For a talking toy we need a wide push key, 200,000 a year. It moves in a chest window shaped as a trapezium with 0.3 mm of gap round these corners, in mm from the keypad's centre: (±10.4, 8.2) and (±21.6, 16). The window's corners are rounded to 0.9 mm. Depths count inward from the chest wall's inner face. A flat stop plate lies at 2.1 mm, with an opening of 2.6 x 5.6 mm at (0, 12). Through it the key works a rubber dome whose free top is at 7.3 mm and which pushes back with 2 to 5 N. Its contact closes when the top is pressed in by 0.65 mm. The stroke is 0.9 mm. The panel outside slopes like a low pyramid, from 12.2 mm outside the wall's inner face at the key's short side to 9.9 mm at its long side, and the key must stand above it even when pressed. A child may lean on it with 110 N.

The key must not fall out, and a hard push must not reach the dome. A flange 1.2 mm thick does both jobs. It stands out 0.95 mm all round, so it laps the chest wall by 0.65 mm beyond the gap, and it lands on the stop plate after 0.9 mm. A blade of 1.4 x 4.4 mm reaches in to 7.7 mm and so presses the dome by 0.4 mm at rest, which stops rattling. I mould the key in ABS as a hollow cap with 1.2 mm side walls. A web across the hollow carries the blade's force into the face. The face follows the panel's slope and stands 1.2 to 1.7 mm above it, so at least 0.3 mm remains when pressed. The sides taper outward by 0.6 degrees for the mould. The blade is central, so a push at the far end tilts the key about its opposite slanted side, which lies 10.0 mm from the blade and 25.6 mm from the pushed corner. When that corner lands, the blade has moved only 0.9 x 10.0 / 25.6 = 0.35 mm. If the blade pressed the dome by only 0.2 mm at rest, the contact would need another 0.45 mm and stay open, 0.1 mm short. With 0.4 mm it closes after 0.65 - 0.4 = 0.25 mm, 0.1 mm before the corner lands. A full stroke presses the dome in by 0.9 + 0.4 = 1.3 mm, 0.65 mm past closing, which its rubber must take up.

The model, in build123d:

```python
"""Long key. Its y is the depth from the chest wall's inner face; the constants ending in _Y count from a plane 30 mm further in."""

import math
from build123d import *

PIN_DRAFT = 0.6
BEZEL_Y = 39.2
CROWN_Y = 42.6
KEY_R = 0.6
KEY_Y = -30
KEY_WALL = 1.2
KEY_FLANGE = 0.95
KEY_RISE = 1.8
KEY_PLANS = {"centre": [(-10.1, -5.5), (10.1, -5.5), (10.1, 5.5), (-10.1, 5.5)],
             "long": [(-10.4, 8.2), (10.4, 8.2), (21.6, 16), (-21.6, 16)],
             "side": [(12.8, -6.6), (23.5, -14.1), (23.5, 14.1), (12.8, 6.6)]}
KEY_STEMS = {"centre": (0, 0), "long": (0, 12), "side": (18, 0)}
DOME_H = 4.4
KEY_PRELOAD = 0.4  # enough for a push at one end, which tilts the key, to close the contact
KEY_FLANGE_T, KEY_BLADE = 1.2, (1.4, 4.4)
BOARD_Y = -18.3


def tan(angle):
    return math.tan(math.radians(angle))


def at_y(y):
    """A sketch plane at y whose x and y are the product's x and z; it looks forward."""
    return Plane.XZ.offset(-y)


def pad(x, z, y0, y1, radius=0.0, draft=PIN_DRAFT, edge=0.0):
    """A block over the ranges x and z that starts at y0 and tapers toward y1, where its edge may be rounded."""
    with BuildPart() as part:
        for y in (y0, y1):
            lean = abs(y - y0) * tan(draft)
            with BuildSketch(at_y(y)), Locations((sum(x) / 2, sum(z) / 2)):
                sizes = abs(x[1] - x[0]) - 2 * lean, abs(z[1] - z[0]) - 2 * lean
                RectangleRounded(*sizes, radius) if radius else Rectangle(*sizes)
        loft(ruled=True)
        if edge:
            fillet(part.faces().sort_by(Axis.Y)[0 if y1 < y0 else -1].edges(), edge)
    return part.part


def about(middle, size):
    return middle - size / 2, middle + size / 2


def key_crown(rise):
    """The low pyramid that the key panel and, further out, the keys' faces follow, about the panel's middle."""
    with BuildPart() as part:
        for y, w, h in ((20, 58, 43), (BEZEL_Y - 0.6 + rise / 2, 56, 41), (CROWN_Y + rise, 23, 13.7)):
            with BuildSketch(at_y(-y)):
                Rectangle(w, h)
        loft(ruled=True)
    return part.part


def key_outline(kind, grow):
    with BuildSketch() as sketch:
        Polygon(*KEY_PLANS[kind], align=None)
        offset(amount=min(grow, 0) - 0.6, kind=Kind.INTERSECTION)
        offset(amount=max(grow, 0) + 0.6)
    return sketch.sketch


def key_prism(kind, grow, start=0.0):
    """A key's outline, grown, from its flange outward with draft."""
    with BuildPart() as part:
        with BuildSketch(at_y(start)):
            add(key_outline(kind, grow))
        extrude(amount=17, taper=PIN_DRAFT)
    return part.part


kind = "long"

crown = Pos(0, -KEY_Y, 0)
x, z = KEY_STEMS[kind]
tip = BOARD_Y - DOME_H + KEY_PRELOAD - KEY_Y
with BuildPart() as hollow:
    with BuildSketch(at_y(KEY_FLANGE_T + 2)):
        Polygon(*KEY_PLANS[kind], align=None)
        offset(amount=-KEY_WALL, kind=Kind.INTERSECTION)
    extrude(amount=18, taper=PIN_DRAFT)
    add(key_crown(KEY_RISE - 2).moved(crown), mode=Mode.INTERSECT)
    add(pad(about(x, KEY_BLADE[0]), about(z, 30), 4, -20, draft=-PIN_DRAFT), mode=Mode.SUBTRACT)
    pockets = [pocket.fillet(KEY_R, pocket.edges()) for pocket in hollow.solids()]
with BuildPart() as part:
    add(key_prism(kind, 0) & key_crown(KEY_RISE).moved(crown))
    with BuildSketch(at_y(KEY_FLANGE_T)):
        add(key_outline(kind, KEY_FLANGE))
    extrude(amount=KEY_FLANGE_T)
    add(pockets, mode=Mode.SUBTRACT)
    add(pad(about(x, KEY_BLADE[0]), about(z, KEY_BLADE[1]), 0.5, tip))

result = part.part
```
